Students lift a clear cover off a small boat every day. They need something to hold, between its middle and one end, to start it off its foam seal and draw it away. Design that grip.

It stands on top of the cover, a flat polycarbonate sheet 5 mm thick, over a 4.5 mm hole that goes right through. The underside can be reached when the cover is off. Take the centre of the hole on the sheet's upper face as datum. Expect a pull of 30 N straight up, with wet fingers.

Rain stands on the cover, and no water may reach the inside through the hole. It sits in full sun. Five a year.

Five small round pieces suit the lathe, and black acetal turns cleanly, takes a thread and does not mind water.

The grip is held from below by an M4 screw. Its thread is blind: 9.3 mm deep in a flat-ended hole of 10.5 mm, so 1.5 mm of the 12 mm height stays closed over it and no rain gets in from above. The point of a common drill goes 1 mm deeper and leaves 0.5 mm, which still keeps the rain out. The screw's head, on a 9 mm washer, passes the upward pull to the underside of the sheet. A foot 32 mm across and 2 mm thick keeps the grip from tipping as the cover is drawn away, and covers the hole widely; sealant under the screw's head and under the washer closes the hole itself.

Above the foot, a 9 mm neck leaves 5 mm of height for fingertips under a 12 mm head. The head's upper edge is rounded by 2 mm. The neck round the thread is the weakest section: 30 N over 51 mm² is 0.6 MPa. The lip is only 1.5 mm wide, so it starts the cover but is no carrying handle.

The part in FreeCAD (millimetres):

```python
"""Hatch knob."""

import FreeCAD as App
import Part
from FreeCAD import Vector

M4_PILOT = 3.3
KNOB_FOOT_D = 32
KNOB_FOOT_T = 2
KNOB_NECK_D = 9
KNOB_D = 12
KNOB_H = 12
KNOB_HEAD_H = 5
KNOB_THREAD = 9.3
KNOB_EDGE, KNOB_PILOT, KNOB_PILOT_L = 2, M4_PILOT, KNOB_THREAD + 1.2

foot = Part.makeCylinder(KNOB_FOOT_D / 2, KNOB_FOOT_T)
neck = Part.makeCylinder(KNOB_NECK_D / 2, KNOB_H - KNOB_HEAD_H - KNOB_FOOT_T, Vector(0, 0, KNOB_FOOT_T))
head = Part.makeCylinder(KNOB_D / 2, KNOB_HEAD_H, Vector(0, 0, KNOB_H - KNOB_HEAD_H))
head = head.makeFillet(KNOB_EDGE, [e for e in head.Edges if e.CenterOfMass.z > KNOB_H - 0.01])
knob = foot.multiFuse([neck, head]).removeSplitter()
knob = knob.cut(Part.makeCylinder(4 / 2, KNOB_THREAD))  # tapped M4
knob = knob.cut(Part.makeCylinder(KNOB_PILOT / 2, KNOB_PILOT_L))

result = knob
Part.show(result)
```
